- Centre body of a six-rotor spraying drone; 4,000 a year. It joins arms and legs and houses the electronics.
- Datum: centre, at arm-axis height; z up, nose toward −y.
- Six arms, every 60° from +x: eight-sided, 40 mm across flats, inner ends at radius 88.6. Each lifts 150 N at radius 824.
- A separate clamp covers the arms and bears on them out to radius 183. Its M4 screws stand 104 and 175 along each arm, 26.5 either side; seats at z 19 and 18.2.
- Four leg flanges under z −36: M4 at x ±95, y ±66 and ±86; x ±135.5, y ±58 and ±94.
- Circuit board, 140 across, underside at z −26, on six M3 screws.
- Battery lugs pass 25 mm holes at radius 76, ±30°; the pump plug a 16 mm hole at radius 82, 150°.
- Canopy seal at z 31, about 400 × 396.
- Nose: a camera blank on M3 screws at x ±39, z 8, over a 12 mm lead hole. Tail: a glued lamp window, z −2 to 22.
- Rubber shuts the other openings: grommets round the leads, a plug in the floor's 12 mm centre hole, and a collar, 57 across, round each arm against the outer wall.
- Spray and rain; moulds open vertically.

The arms set the structure. At peak, each bends by 150 × (824 − 183) = 96 N m at the clamp's outer edge, and its inner end presses down with about 96 / 0.09 = 1.07 kN.

- One moulding in PA6-GF30 replaces a stack of plates and spacers, and its closed floor keeps spray out.
- The arm channels are open on top, so the mould forms them directly. Only the ports in the outer wall need side cores, which leave in four directions.
- Cradles at radii 93, 104 and 189 carry each arm. The last lies 14 mm outboard of the outer screws, so these press the arm into the inner cradles too. Each seat reaches 0.07 mm into the arm's slanted sides, so that the clamp has to squeeze it.
- Walls are 2 mm. Stiffness comes from keels 16 mm deep under the floor, ribbed beneath every arm, and from braces between the leg bosses.
- The underside grilles are blind, but for a drain just inside each arm's port. Holes of 2.5 mm drain the well and, in each channel, the bay between the cradles at 104 and 189. The cradles dam the rest: with that hole alone, water would stand nearly 14 mm deep just inside the port. So each channel has two more holes in its floor: 2.5 mm at radius 192, through into the grille, and 5 mm centred under the cradle at 93, so that it opens on both sides.

The part in build123d (millimetres):

```python
"""Body."""

import functools
from math import copysign, cos, radians, sin, tan
from build123d import *

ARMS = 6
ARM_Z = 556  # arm centre lines above the ground
DRAFT = 1
FINE_DRAFT = 0.6
M3_HOLE = 3.4
M3_INSERT, M4_INSERT, M4_BOSS = 3.9, 5.6, 10.4  # holes and boss for heat-set inserts
RIM_QUARTER = [(57, -198), (133, -154), (158, -70), (200, -35)]
BODY_WALL, RIM_LEDGE = 2, 3
RIM_Z, LIP_Z, FLOOR_Z, KEEL_Z = 31, 36, -36, -52
KEEL_CHAMFER, POD_HALF = 14, 28
WELL_R, WELL_TOP = 88, 15
CHANNEL_HALF, CRADLE_TOP = 26.5, -9  # open channels under one clamp in place of six slanted side cores
POSTS, POST_TOP = (104, 175), 19  # a pair at each station, beside the arm
CLAMP_GAP = 0.8  # the outer posts end this much lower, so that their screws draw the clamp down on the arm itself
KEEL_BOSSES = (115, 168)
POD_RIBS = (115, 141.5, 168)
CRADLES = (93, POSTS[0], 189)  # the last lies outboard of where the clamp bears, which so presses the arm into all three
RIB_ROOT, TALL_RIB_ROOT = 1.7, 2.4
VENT_W, VENT_PITCH, ARM_VENTS, NOSE_VENTS = 4.6, 7.2, 7, 10
CAMERA_Z, CAMERA_SCREW_X = 8, 39
CAMERA_PORT_D = 12
WINDOW = [(-10, -2), (10, -2), (15, 22), (-15, 22)]
SERVICE_HOLE, DRAIN_D, WELL_DRAIN_Y = 12, 2.5, 78
PORT_DRAIN_R, CRADLE_DRAIN_D = 192, 5  # for the bays that the cradles dam; the wider hole opens on both sides of the first cradle
GROMMET_HOLE = 25
PUMP_HOLE, PUMP_HOLE_R, PUMP_ANGLE = 16, 82, 150  # clear of the board's edge, and passes an XT30 plug
ARM_NIP = 0.14  # cradles and clamp squeeze an arm's height by this, half each, with the clamp's outer screws a third of a turn past snug
BOARD_Z = -26
BOARD_POSTS = [(32, 30), (58, 90), (58, 150), (58, 210), (58, 270), (32, 330)]  # radius and angle
TERMINAL_R = 54
TERMINAL_ANGLES = (30, -30)
LUG_REACH = 22
ARM_AF = 40
TRACK, LEG_Y, SPLAY = 614, 76, 21
FOOT_D = 45
SKID_Z = FOOT_D / 2
PAD_S = (ARM_Z + FLOOR_Z - SKID_Z) / cos(radians(SPLAY))
PAD_X = TRACK / 2 - PAD_S * sin(radians(SPLAY))
LEG_SCREWS = [(-21, -10), (-21, 10), (19.5, -18), (19.5, 18)]
RIM = [*RIM_QUARTER, *[(x, -y) for x, y in RIM_QUARTER[::-1]], *[(-x, -y) for x, y in RIM_QUARTER],
       *[(-x, y) for x, y in RIM_QUARTER[::-1]]]
ARM_ANGLES = [360 / ARMS * k for k in range(ARMS)]
QUARTERS = [(1, -1), (1, 1), (-1, 1), (-1, -1)]


def turned(points, angle):
    c, s = cos(radians(angle)), sin(radians(angle))
    return [(x * c - y * s, x * s + y * c) for x, y in points]


def polar(radius, angle):
    return radius * cos(radians(angle)), radius * sin(radians(angle))


def inset(points, by):
    """An anticlockwise polygon with every side moved inward."""
    moved = []
    for a, b, c in zip(points[-1:] + points[:-1], points, points[1:] + points[:1]):
        n, m = (Vector(p[1] - q[1], q[0] - p[0]).normalized() for p, q in ((a, b), (b, c)))
        corner = Vector(b) + (n + m) * (by / (1 + n.dot(m)))
        moved.append((corner.X, corner.Y))
    return moved


def octagon(across):
    return [polar(across / 2 / cos(radians(22.5)), 22.5 + 45 * k) for k in range(8)]


def span(x0, x1, y0, y1):
    return [(x0, y0), (x1, y0), (x1, y1), (x0, y1)]


def strip(a, b, width):
    n = Vector(a[1] - b[1], b[0] - a[0]).normalized() * (width / 2)
    return [(a[0] - n.X, a[1] - n.Y), (b[0] - n.X, b[1] - n.Y), (b[0] + n.X, b[1] + n.Y), (a[0] + n.X, a[1] + n.Y)]


def outline(points, radius=0):
    """A polygon sketch, with rounded corners if a radius is given."""
    area = sum(a[0] * b[1] - b[0] * a[1] for a, b in zip(points, points[1:] + points[:1]))
    face = Face(Wire.make_polygon(points if area > 0 else points[::-1]))
    return face.fillet_2d(radius, face.vertices()) if radius else face


def disc(d, x=0, y=0):
    return Face(Wire.make_circle(d / 2, Plane((x, y, 0))))


def drafted(sketch, plane, amount, taper=DRAFT, both=False):
    """A sketch (or a polygon) on a plane, extruded either way with draft."""
    face = outline(sketch) if isinstance(sketch, list) else sketch.face()
    solid = Solid.extrude_taper(face, (0, 0, abs(amount)), taper) if taper else Solid.extrude(face, (0, 0, abs(amount)))
    under = solid.mirror(Plane.XY)
    return plane * (solid.fuse(under) if both else solid if amount > 0 else under)


def level(z):
    return Plane.XY.offset(z)


def station(x):
    return Plane.YZ.offset(x)


def cored(d, x, y, z, depth):
    """A moulded hole from the height z, which narrows by half a degree."""
    return drafted(disc(d, x, y), level(z), depth, 0.5)


def wall_at(z):
    """How far the body's outer wall lies inside the rim at a height."""
    return RIM_LEDGE + (RIM_Z - z) * tan(radians(DRAFT))


BOARD_SCREWS = [polar(*post) for post in BOARD_POSTS]
LEAD_HOLES = [polar(TERMINAL_R + LUG_REACH, angle) for angle in TERMINAL_ANGLES]
PUMP_WAY = polar(PUMP_HOLE_R, PUMP_ANGLE)
ARM_SEAT = [(y - copysign(ARM_NIP / 2, y), z) for y, z in octagon(ARM_AF)]  # grips the arm's four slants
ARM_POSTS = [(x, s * CHANNEL_HALF) for x in POSTS for s in (-1, 1)]
ARM_POST_TOPS = [POST_TOP - CLAMP_GAP * (x == POSTS[1]) for x, _ in ARM_POSTS]
ROOT_POSTS = [(x, y, top) for angle in ARM_ANGLES for (x, y), top in zip(turned(ARM_POSTS, angle), ARM_POST_TOPS)]
LEG_BOSSES = [(sx * (PAD_X + x), sy * (LEG_Y + y)) for sx, sy in QUARTERS for x, y in LEG_SCREWS]
NOSE_FACE = Plane(origin=(0, RIM_QUARTER[0][1] + wall_at(0), 0), x_dir=(1, 0, 0), z_dir=(0, -cos(radians(DRAFT)), -sin(radians(DRAFT))))


def keel_frustum(top, bottom, z0, z1):
    return Solid.make_loft([Pos(0, 0, z) * Wire.make_polygon(inset(RIM, by)) for z, by in ((z0, top), (z1, bottom))], ruled=True)


def pod_outlines():
    """The four ribbed keels: one under each side arm, and one each under the front and the rear pair."""
    flank = turned([(WELL_R, POD_HALF), (230, POD_HALF)], -60)
    corner = WELL_R / cos(radians(30))
    front = [(0, -corner), *flank, (0, -280), *[(-x, y) for x, y in flank[::-1]]][::-1]
    side = span(WELL_R + 8, 230, -POD_HALF, POD_HALF)
    return [turned(pod, angle) for pod in (front, side) for angle in (0, 180)]


def body_ports():
    """The openings in the outer wall, by the way that their side cores leave."""
    rim_r = RIM_QUARTER[-1][0]
    ports = {"+X": [], "-X": [], "+Y": [], "-Y": []}
    for angle in ARM_ANGLES:
        way = {0: "+X", 180: "-X"}.get(angle, "+Y" if angle < 180 else "-Y")
        pull = Vector(*{"+X": (1, 0), "-X": (-1, 0), "+Y": (0, 1), "-Y": (0, -1)}[way])
        slant = -pull.rotate(Axis.Z, -angle).Y * 5.2  # a core that leaves askew needs a wider hole, hidden by the collar
        hole = [(y + slant * (y * slant > 0), z) for y, z in octagon(ARM_AF + 0.6)]
        ports[way].append(Solid.extrude(Rot(0, 0, angle) * (station(rim_r - 6.8) * outline(hole)), pull * 150))
    front = Plane.XZ.offset(-NOSE_FACE.origin.Y - 3)
    ports["-Y"] += [drafted(disc(d, x, CAMERA_Z), front, 100, 0)
                    for d, x in ((CAMERA_PORT_D, 0), (M3_HOLE, -CAMERA_SCREW_X), (M3_HOLE, CAMERA_SCREW_X))]
    ports["+Y"].append(Rot(0, 0, 180) * drafted(outline(inset(WINDOW, 2), 1.5), front, 100, 0))
    return ports


@functools.cache
def make_body(sprue_hole=True):
    """One moulding: a ribbed underside with blind grilles, six drained arm channels, and a drained well for the board."""
    floor_top, keel, low = FLOOR_Z + BODY_WALL, FLOOR_Z - KEEL_Z, wall_at(FLOOR_Z)
    pods = pod_outlines()
    with BuildPart() as keels:
        add(keel_frustum(low, low + KEEL_CHAMFER, FLOOR_Z, KEEL_Z))
        add(Compound([drafted(pod, level(FLOOR_Z), -keel, 2) for pod in pods]), mode=Mode.INTERSECT)
    with BuildPart() as hollows:  # the keels' pockets, less their ribs and bosses
        add(drafted(inset(RIM, low + KEEL_CHAMFER + BODY_WALL), level(KEEL_Z), keel, FINE_DRAFT))
        add(Compound([drafted(inset(pod, 2.2), level(KEEL_Z), keel, FINE_DRAFT) for pod in pods]), mode=Mode.INTERSECT)
        edge = POD_HALF - 1.2
        under_arm = [strip((WELL_R - 2, y), (195, y), RIB_ROOT) for y in (-10.5, 10.5)]
        under_arm += [strip((x, -POD_HALF), (x, POD_HALF), RIB_ROOT) for x in POD_RIBS]
        ribs = [turned(rib, angle) for rib in under_arm for angle in ARM_ANGLES]
        nose = [strip((0, -WELL_R), (0, -195), RIB_ROOT)]
        for side in (1, -1):
            nose.append(strip(*[(side * x, y) for x, y in turned([(WELL_R - 2, -edge), (195, -edge)], -60)], RIB_ROOT))
        nose += [strip((-x, y), (x, y), RIB_ROOT) for x, y in turned([(x, -edge) for x in POD_RIBS], -60)]
        ribs += [turned(rib, angle) for rib in nose for angle in (0, 180)]
        bosses = [disc(11, *polar(x, angle)) for x in KEEL_BOSSES for angle in ARM_ANGLES]
        add([drafted(rib, level(FLOOR_Z), -keel, FINE_DRAFT) for rib in ribs + bosses], mode=Mode.SUBTRACT)
    with BuildPart() as trench:  # cores out the chamfer beside the nose vents
        add(keel_frustum(low + 2.7, low + 12.6, FLOOR_Z, FLOOR_Z - 11.5))
        add(drafted(inset(RIM, low + 2.3), level(floor_top), -BODY_WALL, 11.3))
        add(drafted(inset(RIM, low + 14), level(KEEL_Z), 20, DRAFT), mode=Mode.SUBTRACT)
        corner = [(37, -215), (37, -170), *turned([(170, -27.5), (215, -27.5)], -60)]
        add(Compound([drafted([(sx * x, sy * y) for x, y in corner], level(floor_top), -keel) for sx, sy in QUARTERS]), mode=Mode.INTERSECT)
    with BuildPart() as channel:  # one arm's channel: side walls, cradles and screw posts
        add([drafted(strip((WELL_R - 0.5, y), (205, y), TALL_RIB_ROOT), level(floor_top), WELL_TOP - floor_top, 0.5)
             for y in (-CHANNEL_HALF, CHANNEL_HALF)])
        add([drafted(strip((x, -CHANNEL_HALF), (x, CHANNEL_HALF), 2), level(floor_top), CRADLE_TOP - floor_top, FINE_DRAFT)
             for x in CRADLES])
        with Locations(*ARM_POSTS):
            add(drafted(octagon(M4_BOSS + 1), level(floor_top), WELL_TOP - floor_top, 0.5))
        add([drafted(disc(M4_BOSS + 0.1, x, y), level(WELL_TOP), top - WELL_TOP) for (x, y), top in zip(ARM_POSTS, ARM_POST_TOPS)])
        add(drafted(ARM_SEAT, station(WELL_R + 1), 120, 0), mode=Mode.SUBTRACT)
    with BuildPart() as inside:
        well = [polar(WELL_R / cos(radians(30)), 30 + angle) for angle in ARM_ANGLES]
        add(drafted(inset(well, -0.8), level(floor_top), WELL_TOP - floor_top, 0.5))
        add(drafted(inset(well, 1.2), level(WELL_TOP), floor_top - WELL_TOP, 0.5), mode=Mode.SUBTRACT)
        add([Rot(0, 0, angle) * drafted(outline([(-12, -12), (12, -12), (14, 30), (-14, 30)], 4), station(WELL_R - 5), 8, 0)
             for angle in ARM_ANGLES], mode=Mode.SUBTRACT)
        with PolarLocations(0, ARMS):
            add(channel.part)
        braces = [strip((-x, sy * y), (x, sy * y), 2) for x, y in turned([(150, -CHANNEL_HALF)], -60) for sy in (1, -1)]
        for sx, sy in QUARTERS:  # ribs that carry the leg's bosses
            inner, outer = PAD_X + LEG_SCREWS[0][0], PAD_X + LEG_SCREWS[2][0]
            for x, far in ((inner, inner * tan(radians(60)) - 2 * CHANNEL_HALF), (outer, LEG_Y + LEG_SCREWS[3][1])):
                braces.append(strip((sx * x, sy * CHANNEL_HALF), (sx * x, sy * far), 2))
            for (x0, y0), (x1, y1) in zip(LEG_SCREWS[:2], LEG_SCREWS[2:]):
                braces.append(strip((sx * (PAD_X + x0), sy * (LEG_Y + y0)), (sx * (PAD_X + x1), sy * (LEG_Y + y1)), 2))
        add([drafted(brace, level(floor_top), 22, FINE_DRAFT) for brace in braces])
        add([drafted(disc(M4_BOSS + 0.3, x, y), level(floor_top), 9) for x, y in LEG_BOSSES])
        add([drafted(disc(8, x, y), level(floor_top), BOARD_Z - floor_top) for x, y in BOARD_SCREWS])
        add(drafted(inset(RIM, RIM_LEDGE + 1), level(RIM_Z), FLOOR_Z - RIM_Z), mode=Mode.INTERSECT)
    with BuildPart() as body:
        add(drafted(inset(RIM, RIM_LEDGE), level(RIM_Z), FLOOR_Z - RIM_Z))
        add(drafted(RIM, level(RIM_Z), -2, 0))
        add(drafted(inset(RIM, RIM_LEDGE + 0.2), level(RIM_Z), LIP_Z - RIM_Z))
        add(keels.part)
        add(drafted(inset(RIM, RIM_LEDGE + BODY_WALL - 0.1), level(LIP_Z), floor_top - LIP_Z), mode=Mode.SUBTRACT)
        add(trench.part, mode=Mode.SUBTRACT)
        add(hollows.part, mode=Mode.SUBTRACT)
        add(inside.part)
        vents = [(angle, RIM_QUARTER[-1][0], ARM_VENTS) for angle in ARM_ANGLES] + [(angle, -RIM_QUARTER[0][1], NOSE_VENTS)
                                                                                    for angle in (90, 270)]
        for angle, face, count in vents:
            slots = [strip((face - low - KEEL_CHAMFER, y), (face + 2, y), VENT_W)
                     for y in (VENT_PITCH * (k - (count - 1) / 2) for k in range(count))]
            add([drafted(turned(slot, angle), level(KEEL_Z), keel - 0.5) for slot in slots], mode=Mode.SUBTRACT)
        add([port for ports in body_ports().values() for port in ports], mode=Mode.SUBTRACT)
        holes = [cored(7.4, *polar(x, angle), KEEL_Z, keel) for x in KEEL_BOSSES for angle in ARM_ANGLES]
        drains = [*[polar(KEEL_BOSSES[0], angle) for angle in ARM_ANGLES], (0, WELL_DRAIN_Y), (0, -WELL_DRAIN_Y)]
        holes += [drafted(disc(DRAIN_D, x, y), level(FLOOR_Z), BODY_WALL, 0) for x, y in drains]
        holes += [drafted(disc(CRADLE_DRAIN_D, *polar(CRADLES[0], angle)), level(FLOOR_Z), BODY_WALL, 0) for angle in ARM_ANGLES]
        holes += [drafted(disc(DRAIN_D, *polar(PORT_DRAIN_R, angle)), level(FLOOR_Z - 1), BODY_WALL + 1, 0)  # through into the grille
                  for angle in ARM_ANGLES]
        holes += [cored(M4_INSERT, x, y, top, floor_top + 2 - top) for x, y, top in ROOT_POSTS]
        holes += [cored(M4_INSERT, x, y, FLOOR_Z, 9.5) for x, y in LEG_BOSSES]
        holes += [cored(M3_INSERT, x, y, BOARD_Z, -8) for x, y in BOARD_SCREWS]
        holes += [drafted(disc(GROMMET_HOLE, x, y), level(FLOOR_Z), BODY_WALL, 0) for x, y in LEAD_HOLES]
        holes += [drafted(disc(PUMP_HOLE, *PUMP_WAY), level(FLOOR_Z), BODY_WALL, 0)]
        holes += [drafted(disc(SERVICE_HOLE), level(FLOOR_Z), BODY_WALL, 0)] * sprue_hole
        add(holes, mode=Mode.SUBTRACT)
    return body.part


result = make_body()
```
